- Holds one end of a wheel's axle under a trolley. Datum: the axle.
- The trolley's steel base plate has its underside 44.7 above the axle.
- Two such supports face each other, 40 apart inside. A wheel with its spacers, 39.7 long, goes in between, and an M10 bolt clamps everything tight.
- The wheel is 70 in diameter. It must reach the rail's end stop before anything else does; the stop's top is 1.7 above the axle.
- The wheel presses up with at most 2.1 kN, half on each support.
- 600 a year, in a dusty workshop.

Each support has to be stiff along the rail but give slightly across it, so that the bolt can close the 0.3 mm of play. A flat plate does both.

It's cut by laser from 6 mm S235 and welded to the base plate. To close its 0.15 mm, each lug bends under about 1 kN, which an M10 bolt supplies easily. At the 10.3 mm hole, 1,050 N gives 1,050 / (10 × 6) = 17.5 MPa.

The plate is 70 wide at the weld and tapers to a rounded nose 16 below the axle. At the height of the stop's top it's only about 22 to each side of the axle, while the wheel reaches 35. So the wheel touches first.

The part in CadQuery (millimetres):

```python
"""Wheel lug."""

import math
import cadquery as cq

STRIP_T = 4
RAIL_FOOT_T = 8
STRIP_TOP = RAIL_FOOT_T + STRIP_T
TRACK_LEG, TRACK_T = 30, 3
TRACK_TOP = STRIP_TOP + (TRACK_LEG + TRACK_T) * math.sqrt(0.5)
WHEEL_ROOT = 50
WHEEL_Z = TRACK_TOP + WHEEL_ROOT / 2
LUG_T = 6
LUG_W = 70
LUG_NOSE = 16
BASE_T = 10
BASE_Z = 115

top = BASE_Z - BASE_T - WHEEL_Z

lug = (
    cq.Workplane("YZ")
    .polyline([(-LUG_W / 2, top), (-LUG_NOSE, -LUG_NOSE), (LUG_NOSE, -LUG_NOSE), (LUG_W / 2, top)])
    .close()
    .extrude(LUG_T / 2, both=True)
    .edges("|X")
    .edges("<Z")
    .fillet(12)
    .faces(">X")
    .workplane(origin=(0, 0, 0))
    .hole(10.3)
)

result = lug
```
